Hinge pin for a folding drone arm, used outdoors, 1,200 a year. The hinge is upright. Heights are from the middle of the tongue.

- Tongue: ±5, bore 6, with a 0.5 shim on each face.
- Lower lug: -14.5 to -5.5, bored 6 down to -7.5, then threaded M5 right through.
- Upper lug: 7.4 to 12.4, bore 8.
- Two nested disc springs, 12.5 x 6.2, each 0.7 thick with a 0.3 cone, lie on the upper shim. They must be pressed flatter by 0.2, which gives about 1,200 N and the friction that keeps the arm where it is put.

The arm turns 120 degrees. When locked, its flight load bypasses the hinge. Unlocked, it hangs on the tongue with 5 N m. The pin goes in from above, must not stand out of either lug, and must set the spring force without any adjusting.

The spring force should come from lengths, not from a fitter's torque. So the pin has a shoulder at -7.5 that seats on the step in the lower lug, and a head whose underside then stands at 7.0. That leaves 1.5 for the springs over the shim: 1.4 of steel and 0.1 of cone, which is the 0.2 asked for.

The shank is 5.97, an easy fit in the 6 mm bores. The head is 7.97 and runs in the upper lug, so both ends are guided. It ends flush at 12.4 with a 4 mm hexagon socket, 3 deep.

The weakest section is the 4 mm relief behind the M5 thread: 1,200 N over 12.6 mm² is 95 MPa, and tightening must load it somewhat more, to keep the shoulder seated. The clamped faces resist tipping up to 1,200 N x 6 mm = 7 N m, so the hanging arm hardly bends the pin.

Tightness alone does not keep the pin in. As the arm turns, the springs drag the head round with up to 1,200 N x 0.15 x 3.1 mm = 0.6 N m, and the M5 thread under that force resists unscrewing with only about 0.3 N m. So the thread is set with medium-strength thread lock, which cures before the arm is first folded.

It is turned from 303 stainless, which machines well and needs only passivating.

The model, in OpenSCAD:

```openscad
// Fold pin. Screwed home in the lower lug with thread lock; its head runs in the upper lug and presses the disc springs on the tongue.

$fn = 96;
eps = 0.01;

LEAD_IN = 0.5;
PIN_D = 6;
PIN_HEAD_D = 8;
PIN_THREAD = 5;
PIN_PILOT = 2;
PIN_PLAY = 0.03;
PIN_KEY = [4, 3];  // across flats, depth
TONGUE_W = 10;
FORK_LUG_W = [5, 9];  // upper and lower lug; the springs lie under the upper one
FORK_GAP = 2.4;
SHIM = [12, 6.1, 0.5];  // DIN 988 6 x 12
DISC_T = 0.7;
DISC_CONE = 0.3;
DISC_SET = 0.2;

FORK_LUGS = [
    [-TONGUE_W / 2 - FORK_GAP - FORK_LUG_W[0], -TONGUE_W / 2 - FORK_GAP],
    [TONGUE_W / 2 + SHIM[2], TONGUE_W / 2 + SHIM[2] + FORK_LUG_W[1]]
];
SPRING_SEAT = -TONGUE_W / 2 - SHIM[2];  // on the upper shim; like FORK_LUGS, it counts downward
PIN_END = -FORK_LUGS[1][1];  // the pin's z points up
PIN_SHOULDER = -FORK_LUGS[1][0] - PIN_PILOT;
PIN_TOP = -FORK_LUGS[0][0];
PIN_HEAD_Z = 2 * DISC_T + DISC_CONE - DISC_SET - SPRING_SEAT;
PIN_RELIEF = [4, 1.6];  // diameter, width

// Turned contour with a lead-in at both ends and the thread relief under the shoulder
module half_section() {
    thread_r = PIN_THREAD / 2;
    relief_r = PIN_RELIEF[0] / 2;
    pin_r = (PIN_D - PIN_PLAY) / 2;
    head_r = (PIN_HEAD_D - PIN_PLAY) / 2;

    polygon([
        [0, PIN_END],
        [thread_r - LEAD_IN, PIN_END],
        [thread_r, PIN_END + LEAD_IN],
        [thread_r, PIN_SHOULDER - PIN_RELIEF[1]],
        [relief_r, PIN_SHOULDER - PIN_RELIEF[1]],
        [relief_r, PIN_SHOULDER],
        [pin_r, PIN_SHOULDER],
        [pin_r, PIN_HEAD_Z],
        [head_r, PIN_HEAD_Z],
        [head_r, PIN_TOP - LEAD_IN],
        [head_r - LEAD_IN, PIN_TOP],
        [0, PIN_TOP]
    ]);
}

module hex_socket(top, key, depth) {
    translate([0, 0, top - depth])
        cylinder(r = key / 2 / cos(30), h = depth + eps, $fn = 6);
}

module pin() {
    difference() {
        rotate_extrude() half_section();
        hex_socket(PIN_TOP, PIN_KEY[0], PIN_KEY[1]);
    }
}

pin();
```
